A prosthetic thumb swings sideways on an upright bolt, held by friction. This bracket carries the bolt on the palm's frame. Datum: bolt axis at mid-height of the thumb's carrier, z up, y toward the frame, mm.

- Frame: flat at y 9.3, M3 threads at x 10.5, z ±10.
- Carrier: 6 radius, 14 high, a 0.8 lining on each end. Its stop noses need a flat at y 6.5.
- Above the upper lining: a 1 mm clutch plate and three disc springs, 2.4 high free and 1.5 fitted. All must slide in from the front.
- Bolt: 8 mm head guided above the springs, M4 end below; its shoulder seats at z −7.8 and sets the spring force.
- From the frame, an M5 ball plunger at x 0, z −3.5 and a 4 mm sensor at x 0, z 2.3 reach the carrier.
- Load: 250 N on the thumb's pad, a tipping moment of 22 N m at worst.
- 150 a year.

The stack has to slide in sideways, so the bracket is a C: a web on the frame and two lugs with 20 mm between them. Above the clutch plate that leaves 3.4 mm for springs 2.4 mm high, and they go in without being squeezed.

The lower lug is 6.2 mm thick, for the M4 thread and the bolt's shoulder. The upper one only guides the bolt's head, so 2.5 mm is enough: 22 N m over 24 mm between the lugs is 0.9 kN, and the 2 mm of metal either side of the 8 mm hole sees about 90 MPa.

The web is 2.8 mm thick, which puts its front where the carrier's noses need their stop. Plunger and sensor pass through it in clearance holes.

It is milled from 7075. Bore and thread are cut in line from above in one setting, so the bolt can't bind.

The model, in FreeCAD:

```python
"""Thumb bracket. The brief's datum lies at x -18, y -19.6, z 38 here; the axes run the same way."""

import math
import FreeCAD as App
import Part
from FreeCAD import Vector

SWING_AXIS = (-18, -19.6)
THUMB_Z = 38
CARRIER_HALF = 7
LUG_R = 6
WEB_T = 2.8
SWING_THREAD = 4
SWING_HEAD_D = 8
LINING = (7.2, 12, 0.8)
CLUTCH_Z = CARRIER_HALF + LINING[2]
LOWER_LUG, UPPER_LUG = (-14, -CLUTCH_Z), (12.2, 14.7)
PLUNGER_Z = THUMB_Z - 3.5
SENSOR_Z = THUMB_Z + 2.3
BRACKET_SCREWS = ((-7.5, THUMB_Z - 10), (-7.5, THUMB_Z + 10))
CHASSIS_Y = (-10.3, -5.8)


def turned(profile, at):
    """The solid of a profile (radius, depth) about a vertical axis, down from its mouth."""
    points = [at + Vector(r, 0, -depth) for r, depth in profile]
    face = Part.Face(Part.makePolygon(points + points[:1]))
    return face.revolve(at, Vector(0, 0, 1), 360)


(x, y), back, height = SWING_AXIS, CHASSIS_Y[0], UPPER_LUG[1] - LOWER_LUG[0]

# Profile of the lugs and the web
bottom = THUMB_Z + LOWER_LUG[0]
left, right, front = x - LUG_R, x + LUG_R, y - LUG_R
radius = LUG_R - 0.02
inset = radius * (1 - math.sqrt(0.5))
p1 = Vector(left, back, bottom)
p2 = Vector(left, front + radius, bottom)
p3 = Vector(left + radius, front, bottom)
p4 = Vector(right - radius, front, bottom)
p5 = Vector(right, front + radius, bottom)
p6 = Vector(right, back - WEB_T, bottom)
p7 = Vector(-4, back - WEB_T, bottom)
p8 = Vector(-4, back, bottom)
outline = Part.Wire([
    Part.LineSegment(p1, p2).toShape(),
    Part.Arc(p2, Vector(left + inset, front + inset, bottom), p3).toShape(),
    Part.LineSegment(p3, p4).toShape(),
    Part.Arc(p4, Vector(right - inset, front + inset, bottom), p5).toShape(),
    Part.LineSegment(p5, p6).toShape(),
    Part.LineSegment(p6, p7).toShape(),
    Part.LineSegment(p7, p8).toShape(),
    Part.LineSegment(p8, p1).toShape(),
])
bracket = Part.Face(outline).extrude(Vector(0, 0, height))

# Gap between the lugs
bracket = bracket.cut(Part.makeBox(30, 20, UPPER_LUG[0] - LOWER_LUG[1],
                                   Vector(x - 15, back - WEB_T - 20, THUMB_Z + LOWER_LUG[1])))

# Swing screw, with a 90 degree countersink
bracket = bracket.cut(turned([(0, 0), (SWING_HEAD_D / 2 + 0.3, 0), (SWING_HEAD_D / 2, 0.3),
                              (SWING_HEAD_D / 2, height / 2), (SWING_THREAD / 2, height / 2),
                              (SWING_THREAD / 2, height), (0, height)],
                             Vector(x, y, THUMB_Z + UPPER_LUG[1])))

# Holes through the web
for hole_x, z, d in [(*at, 3.2) for at in BRACKET_SCREWS] + [(x, PLUNGER_Z, 5.2), (x, SENSOR_Z, 4.2)]:
    bracket = bracket.cut(Part.makeCylinder(d / 2, WEB_T, Vector(hole_x, back, z), Vector(0, -1, 0)))

result = bracket.removeSplitter()
Part.show(result)
```
